When the saw's table has made its quarter turn, a steel striker on it runs against an adjustable stop. There's one stop for each end of the turn, so 120 lugs a year.

The lug stands on the flat top of a welded frame of S355 tube, which is z 0. The striker is 50 wide and hangs from z 130 down to z 25. It comes to rest 30 in front of the lug's face. An M20 x 90 bolt with a lock nut has to meet it, and be adjustable by a few millimetres. Next to the bolt, an M18 x 1 proximity switch must see the same striker from 2 mm. Its nut measures 24 across flats, the bolt's 30. The turning torque peaks at 1,650 N m, and the stop acts at a radius of 640. It's a wet place with slurry.

At a radius of 640 the peak torque gives 2.6 kN on the bolt. That is little, so a plain upright plate will do: S235, 25 thick, laser cut and welded to the frame.

The bolt sits at z 50. That is low enough to keep the bending small, 2,600 x 50 / 6,250 = 21 MPa at the foot, and leaves room for a spanner above the weld. The switch sits above it at z 98. Both levels face the striker, and the 48 between them keeps the two nuts about 17 apart.

Both holes are tapped through the full 25, M20 and M18 x 1, so that one lock nut each is enough and both are set by turning.

The plate is 60 wide and 120 high, which leaves 13 above the switch. The top corners are rounded to 15.

CAD program (OpenSCAD, mm):

```openscad
// Stop lug. The heights given as z above run along y here, from the frame's top at y = 0; the face toward the striker is z = 0.

$fn = 96;

SENSOR_D = 18;
STOP_LUG = [60, 120, 25];
STOP_BOLT_D = 20;
STOP_BOLT_Z = 50;
STOP_SENSOR_Z = 98;
CORNER_R = 15;
eps = 0.01;

w = STOP_LUG[0];
h = STOP_LUG[1];
t = STOP_LUG[2];

module outline() {
    hull() {
        translate([-w / 2, 0])
            square([w, h - CORNER_R]);
        for (side = [-1, 1])
            translate([side * (w / 2 - CORNER_R), h - CORNER_R])
                circle(CORNER_R);
    }
}

module hole(y, d) {
    translate([0, y, -eps])
        cylinder(d = d, h = t + 2 * eps);
}

difference() {
    linear_extrude(t)
        outline();
    hole(STOP_BOLT_Z, STOP_BOLT_D);
    hole(STOP_SENSOR_Z, SENSOR_D);
}
```
